- Closes the open end of a gear reducer on the side of a robot's wrist. It keeps grease in and coolant out, and takes knocks from workpieces.
- Seat: the reducer's flat flange, 220 mm across, with five M5 threads on a 208 mm circle, 12 mm deep. Sealant may be used.
- Fifteen M8 screw heads, 8 mm high, stand on it on a 182 mm circle. Above that face the reducer's body, 160 mm across, rises up to 16 mm. Gears and screw heads within 124 mm of diameter rise to 28 mm, and some of them move past the cover as the wrist bends.
- Trapped air must be able to escape at the centre while grease is pumped in; an M6 screw closes the hole.
- The wrist swings at the end of a 3 m arm, so weight counts.
- For 600 robots a year.

A dished round lid with a thick rim is easy to cast and dear to turn from solid. A sheet lid would dent into the gears. I cast it in A356, which is light at the end of a long arm, and machine only the seat, the holes and their spot faces.

The lid stands 44 mm above the seat. Its roof is 7 mm thick, so there are 9 mm over the highest gears and 5 mm under the central boss. The boss makes the roof 11 mm thick for the M6 vent thread.

The side wall is about 7 mm thick and stays well outside the reducer's 160 mm body.

The rim is 17 mm high and takes the five screws on its 208 mm circle. Each screw's head sits on a ledge outside the dome, where a key gets at it. The ledge's outer edge is rounded by 3 mm, so its flat ends 1.7 mm short of the head's outer side. On the plain ledge about a quarter of each head would hang free, which would bend the screw. So each of the five holes has a spot face in the ledge, 10 mm across and 1 mm deep, whose floor runs 0.5 mm past the head's outer side. An M5x25 then reaches 9 mm into the flange. Inside, the rim is opened to 197 mm for the first 11 mm. That clears the fifteen screw heads on the flange and leaves a narrow ring as the machined seat.

The part in build123d (millimetres):

```python
"""Wrist cover. The Y axis is the reducer's axis; the seat lies at y = -108 and the roof's outside at y = -152."""

import math
from collections import namedtuple
from functools import cache
from build123d import *

STOCK = 3  # machining allowance on castings
LEAD = 0.5  # lead-in chamfer
PITCH = {4: 0.7, 5: 0.8, 6: 1, 8: 1.25, 10: 1.5, 12: 1.75, 16: 2, 20: 2.5}
CLEAR = {4: 4.5, 5: 5.5, 6: 6.6, 8: 9, 10: 11, 12: 13.5, 16: 17.5, 20: 24}
SINK = {4: 8, 5: 10, 6: 11, 8: 14, 10: 17.5, 12: 20, 16: 26}
O = (0, 0)
Seat = namedtuple("Seat", "side at r level top inner mouth", defaults=(0, None))  # a ring from inner to r; mouth: where a fit begins
Flat = namedtuple("Flat", "side box level top")
Holes = namedtuple("Holes", "side spots level d depth tap tap_depth pitch sink ream angle", defaults=(0, 0, 0, None, False, 140))


def way(side):
    return 1 if side[0] == "+" else -1


def polar(r, angle, at=O):
    return at[0] + r * math.cos(math.radians(angle)), at[1] + r * math.sin(math.radians(angle))


def circle_of(r, count, start=0, at=O):
    return [polar(r, start + 360 * k / count, at) for k in range(count)]


def groups_of(r, groups, offsets, start=0, at=O):
    return [polar(r, start + 360 * k / groups + a, at) for k in range(groups) for a in offsets]


def box(u0, v0, u1, v1, r=0):
    return [(u0, v0, r), (u1, v0, r), (u1, v1, r), (u0, v1, r)]


def tapped(side, spots, level, m, depth, pilot=0, pitch=0):
    pitch = pitch or PITCH[m]
    return Holes(side, spots, level, round(m - pitch, 1), pilot or depth + math.ceil(2.5 * pitch), m, depth, pitch)


def clear(side, spots, level, m, depth, sink=0):
    return Holes(side, spots, level, CLEAR[m], depth + 1, sink=(SINK[m], sink) if sink else None)


def faced(side, at, r, level, inner=0):
    return Seat(side, at, r + 2, level, level + way(side) * (STOCK + 1), inner)


Reducer = namedtuple("Reducer", "name ratio kg flange_r body_r out_r flange length plate sun_r crank_r case_m case_spots sunk out_m out_spots planet", defaults=(10,))
R5 = Reducer("cycloidal reducer 1400 Nm, 57:1", 57, 11, 110, 80, 66, (-56, -44), 72, 21, 12, 36, 8, groups_of(91, 5, (-20, 0, 20), 36), False, 10, groups_of(54, 3, (-14, 14)))
BARREL_Y = (-52, 64)
COVER_SPOTS, COVER_Y = circle_of(104, 5), (-125, -152)
COVER_FACE = BARREL_Y[0] + R5.flange[0]
COVER_SINK = 1  # the depth of the spot faces in the ledge, which carry the screws' heads past its rounded edge
COVER_CUTS = [faced("+Y", O, R5.flange_r, COVER_FACE, 90), clear("-Y", COVER_SPOTS, COVER_Y[0], 5, COVER_FACE - COVER_Y[0], COVER_SINK), tapped("-Y", [O], COVER_Y[1], 6, 14)]


def plane(axis, level=0):
    return {"X": Plane.YZ.offset(level), "Y": Plane.XZ.offset(-level), "Z": Plane.XY.offset(level)}[axis]


def point(axis, at, level):
    return Vector({"X": (level, *at), "Y": (at[0], level, at[1]), "Z": (*at, level)}[axis])


def toward(side):
    return point(side[1], O, way(side))


def standing(side, at, level, turn=0):
    """A place whose z points to that side, turned about it."""
    return Plane(point(side[1], at, level), x_dir=point(side[1], (1, 0), 0), z_dir=toward(side)).location * Rot(0, 0, turn)


def rounded(corners):
    """Each corner (u, v, radius) as the start, middle and end of its arc, or as the bare point."""
    spots, out = [Vector(c[0], c[1]) for c in corners], []
    for k, corner in enumerate(corners):
        p, r = spots[k], corner[2] if len(corner) > 2 else 0
        a, b = (spots[k - 1] - p).normalized(), (spots[(k + 1) % len(spots)] - p).normalized()
        half = math.radians(a.get_angle(b)) / 2
        out.append((p + a * r / math.tan(half), p + (a + b).normalized() * (r / math.sin(half) - r), p + b * r / math.tan(half)) if r else (p,))
    return out


def region(arcs):
    edges = [Edge.make_three_point_arc(*a) for a in arcs if len(a) == 3]
    edges += [Edge.make_line(a[-1], b[0]) for a, b in zip(arcs, arcs[1:] + arcs[:1]) if (a[-1] - b[0]).length > 1e-6]
    return Face(Wire(edges))


def outline(corners):
    return region(rounded(corners))


def slab(axis, shape, start, end, edge=0):
    """An outline (or its corners) drawn across an axis from start to end, with both rims rounded."""
    face = shape if isinstance(shape, Face) else outline(shape)
    solid = Solid.extrude(plane(axis, start) * face, point(axis, O, end - start))
    return solid.fillet(edge, [e for e in solid.edges() if abs(e.bounding_box().size.dot(toward("+" + axis))) < 1e-4]) if edge else solid


def spun(axis, at, profile):
    """A profile of (radius, level, fillet) revolved about an axis through at."""
    return Solid.revolve(Plane.XZ * outline(profile), 360, Axis.Z).moved(standing("+" + axis, at, 0))


def turn(axis, at, profile, mode=Mode.ADD):
    add(spun(axis, at, profile), mode=mode)


def tip(d, angle=140):
    """The length of a drill's point."""
    return d / 2 / math.tan(math.radians(angle / 2))


def drill_size(h):
    return round(h.d - 0.3, 1) if h.ream else h.d


def hole_profile(h):
    s = way(h.side)
    steps = ([h.sink] if h.sink else []) + ([(h.tap, h.tap_depth)] if h.tap else []) + [(h.d, h.depth)]
    profile, top = [(0, h.level + s * 0.5)], -0.5
    for d, depth in steps:
        profile += [(d / 2, h.level - s * top), (d / 2, h.level - s * depth)]
        top = depth
    return profile + [(0, h.level - s * (h.depth + tip(drill_size(h), h.angle)))]


def removed(cut):
    """What a machined feature takes away."""
    axis, s = cut.side[1], way(cut.side)
    if isinstance(cut, Holes):
        hole = spun(axis, O, hole_profile(cut))
        return [Pos(point(axis, at, 0)) * hole for at in cut.spots]
    if isinstance(cut, Flat):
        return [slab(axis, box(*cut.box, 10), cut.level, cut.top)]
    if cut.mouth is None:
        return [spun(axis, cut.at, box(cut.inner, cut.level, cut.r, cut.top))]
    return [spun(axis, cut.at, [(cut.inner, cut.level), (cut.r, cut.level), (cut.r, cut.mouth - s * LEAD), (cut.r + LEAD + 0.1, cut.mouth + s * 0.1),
                                (cut.r + LEAD + 0.1, cut.top), (cut.inner, cut.top)])]


def machine(cuts):
    """Takes the machined faces and seats off the piece in hand, then the holes."""
    for holes in (False, True):
        tools = [tool for cut in cuts if isinstance(cut, Holes) == holes for tool in removed(cut)]
        if tools:
            add(tools, mode=Mode.SUBTRACT)


@cache
def wrist_cover_casting():
    rim, top = COVER_Y
    with BuildPart() as p:
        turn("Y", O, [(0, top), (94, top, 12), (97, rim, 2), (R5.flange_r - 0.5, rim, 3), (R5.flange_r, COVER_FACE + STOCK), (99, COVER_FACE + STOCK), (98.5, rim + 6, 2),
                      (90, rim + 6, 3), (88, top + 7, 6), (12, top + 7), (10, top + 11), (0, top + 11)])
    return p.part


casting = wrist_cover_casting()
cuts = COVER_CUTS

with BuildPart() as p:
    add(casting)
    machine(cuts)

result = p.part
```
